- Visible panel on the roof of a robotic mower's hood. It brings the brand's second colour without paint.
- Datum: the blade's axis, at ground level; mower seen from above.
- It follows the hood's domed roof, about 264 mm high at the datum and about 175 mm at 320 mm ahead.
- Six wells in the roof, 8.4 mm across, with seats 11 mm below its surface: 60 aside and 280 ahead; 150 aside and 70 ahead; 140 aside and 125 behind. Screws of 3.5 x 13 mm come from below through 3 mm, in holes of 4 mm.
- A moulding stub up to 0.8 mm high stands on the roof at the datum.
- Behind lies the V-shaped console opening. Its edge starts about 19 mm behind the datum and widens to the rear.
- No visible fasteners.
- Years of sun, rain, and hands leaning on it.
- 15,000 a year.

No screw may show, so six bosses hang from the panel into the hood's wells, and the screws come from below. The bosses are 7.6 mm across at their ends, with 0.4 mm of room all round. The screws have only 0.25 mm all round in the hood's holes, and by that much the two mouldings may differ in shrinkage at each boss.

The panel is a skin 2.5 mm thick that repeats the roof's curve 0.3 mm above it. The seats, not the skin, set its height, so it does not rock on a high spot.

On a plain skin, the six bosses would show as sink marks on the visible face: their walls are 2.6 mm thick at the root, and a skin of 2.5 mm bears about 1.5 mm. So the skin's underside has a groove 0.8 mm deep and 2 mm wide round each root, and each screw's cored hole runs on into the skin; both leave 1.7 mm of skin. The thickest spot, where wall and skin meet, then measures (1.3² + 1.7²) / 1.7 = 2.7 mm instead of 3.3 mm; with the groove alone it would still be 3.2 mm. A wall of 1.5 mm on the plain skin would make the same 2.7 mm: (0.75² + 2.5²) / 2.5.

It covers about 380 x 500 mm. Its rear edge is notched round the console opening and stays some 11 mm clear of it in the middle. A conical relief, 9 mm wide at its top, clears the stub at the datum.

ASA holds its colour in the sun, and coloured right through it hides scratches. The panel has no undercuts, so two mould plates suffice. The gate lies at the front edge, off the visible face.

The model, in build123d:

```python
"""Top panel."""

import math
from functools import cache
from build123d import *

DRAFT = 1
GATE_SINK = 0.8  # room for the vestige of a gate that faces another piece
PILOT = {2.2: 1.7, 2.9: 2.3, 3.5: 2.8, 4.2: 3.3, 4.8: 3.8}
ROOF = [(-400, 142, 60, 136, 84, 128, 104), (-360, 160, 86, 152, 108, 141, 116), (-320, 175, 110, 164, 131, 150, 126), (-280, 189, 130, 173, 150, 155, 136), (-240, 202, 148, 182, 167, 161, 144),
        (-200, 215, 163, 191, 182, 167, 151), (-160, 228, 177, 200, 196, 174, 159), (-120, 240, 189, 208, 208, 184, 171), (-80, 251, 198, 217, 217, 204, 196), (-40, 260, 198, 232, 218, 231, 231),
        (0, 264, 196, 247, 218, 251, 253), (40, 262, 196, 255, 218, 261, 264), (80, 257, 194, 255, 216, 261, 264), (120, 251, 182, 247, 206, 249, 251), (160, 244, 150, 230, 176, 226, 223),
        (200, 236, 138, 219, 166, 206, 193), (240, 225, 146, 206, 172, 195, 180), (280, 213, 152, 194, 178, 186, 172), (320, 200, 152, 184, 178, 177, 164), (360, 188, 152, 174, 178, 168, 156)]
ROOF_HALF = 290
PANEL = [(0, -332, 280), (84, -312, 26), (181, -77, 60), (191, 30, 500), (187, 122, 14), (131, 178, 12), (0, -40, 51)]
PANEL_T, PANEL_GAP = 2.5, 0.3
PANEL_SCREWS = [(60, -280), (150, -70), (140, 125)]
ROOT_GROOVE_D, ROOT_RELIEF = 12.1, 0.8  # against sink marks: a groove round each boss, and how deep it and the screw's hole go into the skin
HOOD_GATE, GATE_RELIEF_D = (0, 0), 9  # the panel is relieved over it


def lean(degrees):
    return math.tan(math.radians(degrees))


def both(points):
    """Points of the left side and their twins on the right."""
    return [(s * p[0], *p[1:]) for p in points for s in ((1, -1) if p[0] else (1,))]


def symmetric(half):
    """A whole outline from its left half."""
    return [*half, *((-p[0], *p[1:]) for p in reversed(half) if p[0])]


def outline(corners, grow=0.0):
    """A closed line through corners (x, y, radius), moved outward by grow."""
    if sum(a[0] * b[1] - a[1] * b[0] for a, b in zip(corners, [*corners[1:], corners[0]])) < 0:
        corners = corners[::-1]
    spots, bends = [Vector(c[0], c[1]) for c in corners], []
    for k, corner in enumerate(corners):
        come, go = (spots[k] - spots[k - 1]).normalized(), (spots[(k + 1) % len(spots)] - spots[k]).normalized()
        turn = math.atan2(come.cross(go).Z, come.dot(go))
        out = Vector((come + go).Y, -(come + go).X).normalized()
        tip = spots[k] + out * (grow / math.cos(turn / 2))
        r = max(corner[2] + grow * math.copysign(1, turn), 0.3) if len(corner) > 2 and corner[2] else 0
        reach = r * math.tan(abs(turn) / 2)
        bends.append((tip - come * reach, tip - out * math.copysign(r / math.cos(turn / 2) - r, turn), tip + go * reach, r))
    edges = []
    for (start, middle, end, r), following in zip(bends, [*bends[1:], bends[0]]):
        edges += [Edge.make_three_point_arc(start, middle, end)] if r else []
        edges.append(Edge.make_line(end, following[0]))
    return Wire(edges)


def stack(corners, *levels):
    """An outline lofted through levels (z, grow)."""
    return Solid.make_loft([Pos(0, 0, z) * outline(corners, grow) for z, grow in levels], ruled=True)


def drafted(corners, root, tip, draft=DRAFT, grow=0.0):
    """An outline that stands at height root and narrows toward tip."""
    return stack(corners, (root, grow), (tip, grow - abs(tip - root) * lean(draft)))


def peg(d, root, tip, at=(0, 0), draft=0.6):
    """A boss or a core pin, d across at its root."""
    plane = Plane((at[0], at[1], root), x_dir=(1, 0, 0), z_dir=(0, 0, math.copysign(1, tip - root)))
    return Solid.make_cone(d / 2, d / 2 - abs(tip - root) * lean(draft), abs(tip - root), plane) if draft else Solid.make_cylinder(d / 2, abs(tip - root), plane)


def pilot(screw, mouth, floor, at=(0, 0)):
    """The cored hole in which a screw cuts its thread."""
    return peg(PILOT[screw] + 0.1, mouth, floor, at)


@cache
def roof(inset):
    """All below the hood's roof, moved in by inset."""
    sections = []
    for k, (y, crown, edge_x, edge_z, foot_x, foot_z, side_z) in enumerate(ROOF):
        before, after = ROOF[max(k - 1, 0)], ROOF[min(k + 1, len(ROOF) - 1)]
        flat = edge_x - 12
        frame = [Vector(0, y, crown + (crown - edge_z) * flat / (flat + 24)), Vector(edge_x, y, edge_z), Vector(foot_x, y, foot_z), Vector(ROOF_HALF, y, side_z)]
        normals = [Vector(a.Z - b.Z, 0, b.X - a.X).normalized() for a, b in zip(frame, frame[1:])]
        mitres = [Vector(0, 0, 1), *((a + b) / (1 + a.dot(b)) for a, b in zip(normals, normals[1:])), Vector(0, 0, 1 / normals[-1].Z)]
        slopes = [(after[i] - before[i]) / (after[0] - before[0]) for i in (1, 3, 5, 6)]
        top, edge, foot, side = (p - m * inset * math.hypot(1, s) for p, m, s in zip(frame, mitres, slopes))
        a, b, c, d = edge + (top - edge) * (12 / edge_x), edge + (foot - edge) * 0.4, edge + (foot - edge) * 0.6, foot + (side - foot) * 0.12
        base = Vector(ROOF_HALF, y, 0)
        summit = Vector(0, y, (top.Z + a.Z) / 2)
        half = [(summit, (top + a) / 2, a), (a, edge, b), (b, c), (c, foot, d), (d, side), (side, base)]
        other = [[Vector(-p.X, y, p.Z) for p in reversed(run)] for run in reversed(half)]
        runs = [*other, *half, (base, other[0][0])]
        sections.append(Wire([Edge.make_bezier(*run) if len(run) == 3 else Edge.make_line(*run) for run in runs]))
    return Solid.make_loft(sections)


def roof_z(x, y):
    return max(p.Z for p, _ in roof(0).find_intersection_points(Axis((x, y, 0), (0, 0, 1))))


def panel_seats():
    """Where the panel's bosses stand on the hood; the screws' heads bear 3 mm lower."""
    return [(x, y, round(roof_z(x, y)) - 11) for x, y in both(PANEL_SCREWS)]


relieved = roof(-PANEL_GAP - ROOT_RELIEF)
with BuildPart() as below:
    add(roof(-PANEL_GAP))
    add([peg(ROOT_GROOVE_D, z, z + 22, (x, y)) & relieved for x, y, z in panel_seats()])
    add([peg(7.6, z, z + 22, (x, y), -0.6) for x, y, z in panel_seats()], mode=Mode.SUBTRACT)
with BuildPart() as panel:
    add(drafted(symmetric(PANEL), 150, 280, 0.6, 1))
    add(roof(-PANEL_GAP - PANEL_T), mode=Mode.INTERSECT)
    add(below.part, mode=Mode.SUBTRACT)
    add([pilot(3.5, z - 1, z + 22, (x, y)) & relieved for x, y, z in panel_seats()], mode=Mode.SUBTRACT)
    crown = roof_z(*HOOD_GATE)
    add(peg(GATE_RELIEF_D, crown + GATE_SINK + 0.1, crown - 1, HOOD_GATE, -45), mode=Mode.SUBTRACT)

result = panel.part
```
